A measuring table floats on air above its stand, and we need a part that keeps the two together. It hangs from the table through a hole in the stand's side rail, at four places.

Heights are from the underside of the floating table. The rail reaches from 11 to 61 mm below it, and has a 22 mm hole right through. In the table, above a 9 mm clearance hole, an M8 thread starts 4 mm up and is 20 mm deep.

The table floats 3 mm up and down and needs at least 3 mm of sway all round; in that range nothing may touch. If someone lifts the machine by its table, the stand of about 170 kg hangs on these parts; reckon with two of them, 834 N each. For transport the air is off, the table rests 3 mm lower, and packing put between this part and the rail must lock it. Yearly need: 48.

This is a flanged sleeve on an M8 x 90 screw. The screw clamps it against the table, so its length of 69 mm sets the gap under the rail, however hard the screw is tightened. The screw then has 90 - 69 - 4 = 17 mm of thread in the table.

The 14 mm shank leaves 4 mm all round in the 22 mm hole. The flange's upper face hangs 4 mm under the rail, so 1 mm is left at the top of the float. With the table down the gap is 7 mm, which the packing fills for transport. That only keeps the table from lifting: to keep it from sliding, the 4 mm round the shank must be filled too, by a collar of 14 mm bore that just enters the 22 mm hole. Packing and collar are put on the shank before the sleeve is screwed up.

The flange is 30 mm across. Even with the shank against one side of the hole, it still reaches the opposite edge. It is 4 mm thick: 834 N at 6.5 mm outside the screw's head gives 834 x 6.5 / (π x 13 x 4² / 6) = 50 MPa, far below what 6061-T6 stands. The sleeve is round throughout, so it is turned from bar, and indoors it can stay bare.

The part in OpenSCAD (millimetres):

```openscad
// Restraint sleeve.

$fn = 96;

CLEAR_8 = 9;
STAND_TOP = 710;
RAIL_H = 50;
RAIL_LOW = STAND_TOP - RAIL_H;
RESTRAINT_D = 14;
RESTRAINT_PLAY = 4;
RESTRAINT_FLANGE = 4;
RESTRAINT_LOW = RAIL_LOW - RESTRAINT_PLAY - RESTRAINT_FLANGE;
FLOAT_GAP = 11;
TABLE_LOW = STAND_TOP + FLOAT_GAP;

// hangs free through the side rail; packed tight, it locks the table for shipping
// z = 0 is the flange's underside, and z points up; the table's underside is at z = 69
module restraint_sleeve() {
    r = RESTRAINT_D / 2;
    bore = CLEAR_8 / 2;
    flange = RESTRAINT_FLANGE;
    top = TABLE_LOW - RESTRAINT_LOW;

    rotate_extrude()
        polygon([
            [bore, 0],
            [14.5, 0],
            [15, 0.5],
            [15, flange],
            [r, flange],
            [r, top],
            [bore, top]
        ]);
}

restraint_sleeve();
```
